The upright side member of a small glazed lantern door. The door has one on the left and one on the right.

- Pane: 86.5 x 166 x 2 mm, centred across the door's width. It warms near a flame and must keep at least 0.1 mm of play on each face. Hold at least 3 mm of its edge.
- Top and bottom members: U-shaped channels, 3.5 mm wide inside, that slip over this part's ends. Their legs begin 82.25 mm above and below the door's centre and reach 3.25 mm towards it. Use the full lap.
- A hinge tube or bolt guides are fixed to the rear, on a flat face at least 3 mm wide and 1.7 mm behind the pane's middle plane.
- The outer edge is handled. The door is at most 92 mm wide.
- It should hide little glass: at most 7 mm wide from the front.
- 1,000 a year; no dies, unplated silver colour.

A channel with a round back grips the glass and gives the hand a smooth edge in one fold. It is laser cut from 0.5 mm nickel silver and hemmed open over a strip a little thicker than the glass.

The inside is 2.4 mm wide, so a 2 mm pane has 0.2 mm of play on each face. Outside it is 3.4 mm, which leaves 0.05 mm for solder on each side within the 3.5 mm end channels. Its rear face then lies 1.7 mm behind the pane's middle, as asked.

The channel is 5.5 mm deep. With the door 90 mm wide it holds 3.75 mm of the pane's edge. Behind the round back, 3.8 mm of each leg is flat, enough for the hinge or bolt parts.

Its length is 164.5 mm, so both ends fill the full lap. Both legs are alike, and the piece fits either side of the door.

The part in FreeCAD (millimetres):

```python
"""Door stile."""

import FreeCAD as App
import Part
from FreeCAD import Vector

T = 0.5  # all sheet
GAP = 0.05  # solder in a lap
GLASS, GLASS_PLAY = 2, 0.2  # thickness, and play on each face
DOOR_H = 169
CHANNEL_W = 5.5
STILE_R = GLASS / 2 + GLASS_PLAY
RAIL_R = STILE_R + T + GAP
STILE_L = DOOR_H - 2 * (RAIL_R + T)


def channel(radius, length):
    """A round-backed channel along z, curled about the origin and open to +x."""
    outer = radius + T
    leg = CHANNEL_W - outer
    z = -length / 2
    profile = [
        Part.LineSegment(Vector(leg, outer, z), Vector(0, outer, z)),
        Part.Arc(Vector(0, outer, z), Vector(-outer, 0, z), Vector(0, -outer, z)),
        Part.LineSegment(Vector(0, -outer, z), Vector(leg, -outer, z)),
        Part.LineSegment(Vector(leg, -outer, z), Vector(leg, -radius, z)),
        Part.LineSegment(Vector(leg, -radius, z), Vector(0, -radius, z)),
        Part.Arc(Vector(0, -radius, z), Vector(-radius, 0, z), Vector(0, radius, z)),
        Part.LineSegment(Vector(0, radius, z), Vector(leg, radius, z)),
        Part.LineSegment(Vector(leg, radius, z), Vector(leg, outer, z)),
    ]
    wire = Part.Wire([curve.toShape() for curve in profile])
    return Part.Face(wire).extrude(Vector(0, 0, length))


result = channel(STILE_R, STILE_L)
Part.show(result)
```
